An air cylinder slides one frame of a climbing robot along the other. This piece links its rod to the sliding plate overhead. Two are needed a year.

Dimensions are from the rod's axis, in mm.

- The plate's underside lies 18 above. Two M5 screws come down through it, 22 to each side.
- The rod carries a sleeve, 13 outside and 16.2 long, held between two 20 mm washers.
- Rails guide the plate. They and the rod may be 1 out of line in any direction, and this must not load the rod sideways.
- Force along the rod: up to 465 N, reversing at every stride.
- The lower end travels in a trough 34.4 wide, with its floor 17 below the axis and its edges 10 below. Rail carriages begin 36 to each side.
- Water drips on it.

A T-shape suits the room: a wide bar under the plate for the screws, and a narrow stem down to the rod. It is milled from aluminium 6061-T6, which holds the M5 threads directly.

The bore is 15 mm on a 13 mm sleeve, so the rod floats 1 mm each way. The lug is 16 mm thick against the sleeve's 16.2; the washers clamp the sleeve and leave the lug free to shift.

The force acts 18 mm below the plate and tries to tip the lug over its edge, 8 mm from the screws. That asks 465 x 18 / 8 = 1,046 N, or 523 N per screw, which M5 carries easily. The threads run through the full 15 mm of the bar.

The stem is 26 wide and ends 13 below the axis, which leaves 4 mm to the trough's sides and floor and 5.5 mm of metal round the bore. The 60 mm bar stays 6 mm clear of the carriages. Corners of 6 mm radius ease the step from stem to bar.

CAD program (FreeCAD, mm):

```python
"""Rod lug. The rod's axis is the z axis, and the plate lies toward +y. PLATE_Z and RAM_Z are the heights of plate and axis over the wall that the robot climbs."""

import FreeCAD as App
import Part
from FreeCAD import Vector

FRAME_T = 22
INNER_Z = 99
INNER_TOP = INNER_Z + FRAME_T
DECK_CORNER = 6
BLOCK_TOP = 16
BED_H = 12
RAIL_Z = INNER_TOP + BED_H
PLATE_Z = RAIL_Z + BLOCK_TOP
RAM_Z = 131
LUG_T = 16
LUG_W = 60
LUG_STEM = 26
LUG_BAR = 15
LUG_FOOT = 13
LUG_SCREW_Y = 22
LUG_BORE = 15

top = PLATE_Z - RAM_Z
bar = Part.makeBox(LUG_W, LUG_BAR, LUG_T, Vector(-LUG_W / 2, top - LUG_BAR, 0))
stem = Part.makeBox(LUG_STEM, top + LUG_FOOT, LUG_T, Vector(-LUG_STEM / 2, -LUG_FOOT, 0))
lug = bar.fuse(stem).removeSplitter()
corners = [e for e in lug.Edges if e.BoundBox.ZLength > LUG_T / 2 and abs(e.CenterOfMass.x) < LUG_STEM]
lug = lug.makeFillet(DECK_CORNER, corners)

lug = lug.cut(Part.makeCylinder(LUG_BORE / 2, LUG_T))
for s in (-1, 1):
    screw = Part.makeCylinder(5 / 2, LUG_BAR, Vector(s * LUG_SCREW_Y, top, LUG_T / 2), Vector(0, -1, 0))
    lug = lug.cut(screw)  # tapped M5

result = lug
Part.show(result)
```
